A servo motor turns a robot's forearm through gears. Needed: the first gear, on the motor's shaft. Distances run from the motor's flange.

- Motor shaft: 19 mm, 40 long, with a 4 mm cross hole at 29.
- The motor goes in through a wall 20 mm thick with a 36 mm opening, gear already fitted.
- Mating wheel: module 1, 169 teeth, shift -0.3, 170.4 mm across its tips, axis 92 mm away, face from 50.5 to 65.5.
- Torque 4.8 N m, peak 14, both ways; 3,000 rpm, in oil.
- Teeth cannot be ground after hardening, which adds 0.1% and 0.07 mm of run-out.
- 300 a year.

The centre distance leaves 15 teeth of module 1, with +0.3 of shift to match the wheel. Their tips are only 17.6 mm across, less than the 19 mm shaft, so the teeth cannot sit on it. They stand beyond its end, from 54.5 to 66 mm, in one piece with a hub.

The hub is 30 mm, which passes the 36 mm opening and leaves 5.5 mm of wall. It grips the shaft with 0.02 mm of interference and a 4 mm cross pin. At 14 N m the pin could carry it all: 1.5 kN shared by two shear faces.

The hub stops at 44 mm, 6.5 mm short of the wheel, whose rim comes within 6.8 mm of this axis. From there a neck smaller than the tooth root clears the rim and lets a gear shaper's cutter run out. A hob would strike the hub: at the height of the hub's edge one of 50 mm reaches nearly 19 mm past the teeth, and the neck is 10.5 mm long.

The steel is 16MnCr5, turned, gear-shaped about 0.06 mm thin, then hardened; the bore is ground.

The part in CadQuery (millimetres):

```python
"""Axis 4 pinion."""

import math
import cadquery as cq

MODULE, TEETH, SHIFT = 1, 15, 0.3
# measured from the motor's flange
HUB, BORE, START, SHAFT_END = 30, 19, 20, 41
TEETH_FROM, TEETH_TO = 54.5, 66
PIN, PIN_AT = 4, 29
TIGHT = 0.02
QUENCH_GROWTH = 0.001
QUENCH_RUNOUT = 0.07
CHAMFER = 0.5
TIP = MODULE * (TEETH + 2 + 2 * SHIFT)


def polar(radius, angle):
    return radius * math.cos(math.radians(angle)), radius * math.sin(math.radians(angle))


def thinning():
    """How much thinner a gear's teeth are cut: room for the quench to grow it, and to draw it out of round."""
    return round(2 * math.tan(math.radians(20)) * (QUENCH_GROWTH * MODULE * TEETH / 2 + QUENCH_RUNOUT), 2)


def flank():
    """Points (radius, angle from the tooth's middle) up one involute flank, and the root's radius."""
    pressure = math.radians(20)
    pitch = MODULE * TEETH / 2
    base, root = pitch * math.cos(pressure), pitch - (1.25 - SHIFT) * MODULE
    half = (math.pi / 2 + 2 * SHIFT * math.tan(pressure) - thinning() / MODULE) / TEETH + math.tan(pressure) - pressure
    low = max(base, root)
    radii = [low + (TIP / 2 - low) * (k / 4) ** 1.5 for k in range(5)]
    return [(r, math.degrees(half - math.tan(a) + a)) for r in radii for a in [math.acos(min(base / r, 1))]], root


def gear_outline(z):
    """The outline of a spur gear, with a tooth on x; the teeth run out beyond the tip."""
    points, root = flank()
    step = 360 / TEETH
    foot = points[0][1]
    outline = cq.Workplane("XY", origin=(0, 0, z)).moveTo(*polar(root, -foot))
    for k in range(TEETH):
        middle = k * step
        rise, fall = ([polar(r, middle + way * a) for r, a in points] for way in (-1, 1))
        outline = (
            outline.lineTo(*rise[0])
            .threePointArc(rise[1], rise[2])
            .threePointArc(rise[3], rise[4])
            .lineTo(*polar(TIP / 2 + MODULE, middle))
            .lineTo(*fall[4])
            .threePointArc(fall[3], fall[2])
            .threePointArc(fall[1], fall[0])
            .lineTo(*polar(root, middle + foot))
            .threePointArc(polar(root, middle + step / 2), polar(root, middle + step - foot))
        )
    return outline.close()


def make_roll_pinion():
    """Warmed, dropped on a motor's shaft and pinned; z from the motor's flange."""
    neck = min(HUB - 4, math.floor(2 * flank()[1] - 0.1))
    hub_end = SHAFT_END + 3
    width = TEETH_TO - TEETH_FROM

    hub = (
        cq.Workplane("XY", origin=(0, 0, START))
        .circle(HUB / 2)
        .extrude(hub_end - START)
        .edges("%CIRCLE")
        .chamfer(CHAMFER)
        .faces("<Z")
        .workplane()
        .hole(BORE - TIGHT, SHAFT_END - START)
        .faces("<Z")
        .edges(cq.selectors.RadiusNthSelector(0))
        .chamfer(CHAMFER)
    )
    pin_hole = cq.Workplane("XZ", origin=(0, 0, PIN_AT)).circle(PIN / 2).extrude(HUB, both=True)
    shank = cq.Workplane("XY", origin=(0, 0, hub_end)).circle(neck / 2).extrude(TEETH_FROM - hub_end)
    blank = (
        cq.Workplane("XY", origin=(0, 0, TEETH_FROM))
        .circle(TIP / 2)
        .extrude(width)
        .edges("%CIRCLE")
        .chamfer(CHAMFER)
    )
    toothed = gear_outline(TEETH_FROM).extrude(width).intersect(blank)
    return hub.cut(pin_hole).union(shank).union(toothed)


result = make_roll_pinion()
```
